Eighty a year of a small fitting that ties a thin pneumatic muscle to an inflated film link.

Measure along the link from its hinge line, and outward from its axis.
- The film here is an ear that slopes toward the axis at 24.6°. At 47 mm along, it is 191 mm out. It is a flat about 20 mm wide at 40 mm along and narrows to a seam at 5 mm.
- The muscle starts at about 49 mm along, with a ferrule 2.6 mm square and 10 mm long. It runs away from the hinge, sloping toward the axis by only 3.2°.
- It pulls up to 14 N along its own line, thousands of times.
- The film is 0.025 mm PET and must not be pierced or creased by a hard edge.
- The link floats, so every tenth of a gram counts.

Since the muscle leaves the skin at 24.6 - 3.2 = 21.4°, the anchor is a strip with one fold of that angle: a foot on the film and a tongue in line with the muscle.

Adhesive PET tape, 0.1 mm thick, bends with the film and weighs under 0.2 g. Over 18 mm of width, 14 N makes 7.8 MPa in it, which is low for PET.

The foot is 40 mm long and lies on the hinge side of the fold, so the muscle loads it mainly in shear: 13 N over 720 mm². The remaining 14 x sin 21.4° = 5.1 N lifts the fold's edge, or 0.28 N for each millimetre of width. That peel is the weak point and is to be tested on this film. To keep it low, the width nearly fills the flat at the fold; nearer the hinge the flat is narrower, and the soft tape wraps round the ear's edges.

The tongue is 14 mm long, for the 10 mm ferrule. The ferrule lies on its outer face, where the tape isn't sticky, and is glued there: 14 N over 10 x 2.6 mm makes 0.54 MPa of shear, so this bond is to be tested too. Corners are rounded to 2 mm, so that none starts to peel. Strips are cut flat and folded.

The model, in FreeCAD:

```python
"""Muscle anchor. The origin is at the fold, on the foot's sticky face, 47 mm along the link and 191 mm out; x runs along the film away from the hinge, z out of the film."""

import math
import FreeCAD as App
import Part
from FreeCAD import Vector

SEAM = 5  # along the link, where the ear meets the seam
EAR = 210  # how far out the ear is at the seam
KNEE_ROW = (75, 178, 100, 20, 39, 1.55, 3)  # the ear's far end: 75 along, 178 out; the other numbers aren't used here
EAR_ANGLE = math.degrees(math.atan2(EAR - KNEE_ROW[1], KNEE_ROW[0] - SEAM))
MUSCLE_SLOPE = 3.2  # degrees toward the link's axis
TAPE = 0.1  # adhesive PET tape
TAPE_CORNER = 2
ANCHOR_FOOT = 40
ANCHOR_TONGUE = 14
ANCHOR_W = 18


def polar(r, angle):
    return Vector(r * math.cos(math.radians(angle)), 0, r * math.sin(math.radians(angle)))


ANCHOR_BEND = EAR_ANGLE - MUSCLE_SLOPE
ANCHOR_BEND_RADIUS = 2  # at the middle of the tape
thickness = TAPE
width = ANCHOR_W
corner = TAPE_CORNER

# middle of the tape: foot end, fold, tongue end
fold = Vector(0, 0, thickness / 2)
points = [fold - Vector(ANCHOR_FOOT, 0, 0), fold, fold + polar(ANCHOR_TONGUE, ANCHOR_BEND)]

setback = ANCHOR_BEND_RADIUS * math.tan(math.radians(ANCHOR_BEND / 2))
centre = fold + Vector(-setback, 0, ANCHOR_BEND_RADIUS)

# each side of the tape: foot end, start, middle and end of the bend, tongue end
sides = []
for offset in (-thickness / 2, thickness / 2):
    r = ANCHOR_BEND_RADIUS - offset
    sides.append([
        points[0] + Vector(0, 0, offset),
        centre + polar(r, -90),
        centre + polar(r, ANCHOR_BEND / 2 - 90),
        centre + polar(r, ANCHOR_BEND - 90),
        points[-1] + polar(offset, ANCHOR_BEND + 90),
    ])
low, high = sides

profile = Part.Wire([
    Part.makeLine(low[0], low[1]),
    Part.Arc(low[1], low[2], low[3]).toShape(),
    Part.makeLine(low[3], low[4]),
    Part.makeLine(low[4], high[4]),
    Part.makeLine(high[4], high[3]),
    Part.Arc(high[3], high[2], high[1]).toShape(),
    Part.makeLine(high[1], high[0]),
    Part.makeLine(high[0], low[0]),
])
profile.translate(Vector(0, -width / 2, 0))
part = Part.Face(profile).extrude(Vector(0, width, 0))

tips = [p + Vector(0, s * width / 2, 0) for p in (points[0], points[-1]) for s in (-1, 1)]
corners = [e for e in part.Edges if any(e.CenterOfMass.distanceToPoint(tip) < 0.001 for tip in tips)]
result = part.makeFillet(corner, corners)
Part.show(result)
```
